At the lower end of a landing gear strut, this ring guides the sliding tube and keeps the oil in. It fits a 64 mm bore, 34 mm deep, in the cylinder, and a bolted retainer plate with a 53 mm hole closes the mouth flush. The chromed tube is 49.92 mm across, slides 64 mm and pushes sideways with up to 10 kN. Oil stands above at up to 330 bar; below are slush and grit, from -55 to +70 °C. Forty a year are needed.

One piece has to be bearing, seal carrier and dirt guard. Phosphor bronze runs well on chrome, so the tube slides directly in a 50 mm bore. With the seal groove taken off, about 22 mm of length guides it, and 10 kN gives 9 MPa.

An O-ring of 3.5 mm cord seals the tube and one of 2.5 mm cord the cylinder, each squeezed nearly 20%. At 330 bar rubber would creep into the gaps, so both grooves have room for a 1.4 mm backup ring on the low-pressure side. The grooves are staggered along the ring; side by side they would leave only 2.2 mm of wall.

A recess of 58 × 5 mm at the outer end takes a standard scraper. The ring left round it passes the oil's 41 kN to the retainer at about 110 MPa. Bore and outside are turned in one chucking.

The model, in CadQuery:

```python
"""Gland, modelled upside down: z = 0 is the oil end, and Z runs down the strut to the scraper."""

import cadquery as cq

SLIDE = 0.08
EDGE = 0.5
BACKUP = 1.4
TUBE = 50
GLAND, GLAND_L, SCRAPER, GLAND_SEALS = 64, 34, (58, 5), (7, 18)


def groove(z, width, d, other):
    """A square groove between two diameters, from z on."""
    return (
        cq.Workplane("XY", origin=(0, 0, z))
        .circle(max(d, other) / 2)
        .circle(min(d, other) / 2)
        .extrude(width)
    )


def seal_size(cord):
    """Depth and width of the groove for an O-ring."""
    return round(0.81 * cord, 1), round(1.36 * cord, 1)


def seal_groove(z, d, cord, inside=False, backup=0):
    """The groove of an O-ring at z; backup is the side, 1 or -1, on which a backup ring lies."""
    depth, width = seal_size(cord)
    way = 1 if inside else -1
    return groove(z - width / 2 + min(backup, 0) * BACKUP, width + abs(backup) * BACKUP, d + way * 2 * depth, d - way)


def is_rim(edge):
    """Every round edge but the inner corner of the scraper's seat."""
    at_seat = abs(edge.Center().z - (GLAND_L - SCRAPER[1])) < 0.01
    return not (at_seat and edge.radius() > TUBE / 2 + 0.01)


result = (
    cq.Workplane("XY")
    .circle((GLAND - SLIDE) / 2)
    .extrude(GLAND_L)
    .faces(">Z")
    .workplane()
    .cboreHole(TUBE, *SCRAPER)
    .edges("%CIRCLE")
    .filter(is_rim)
    .chamfer(EDGE)
    .cut(seal_groove(GLAND_SEALS[0], GLAND, 2.5, backup=1))
    .cut(seal_groove(GLAND_SEALS[1], TUBE, 3.5, inside=True, backup=1))
)
```
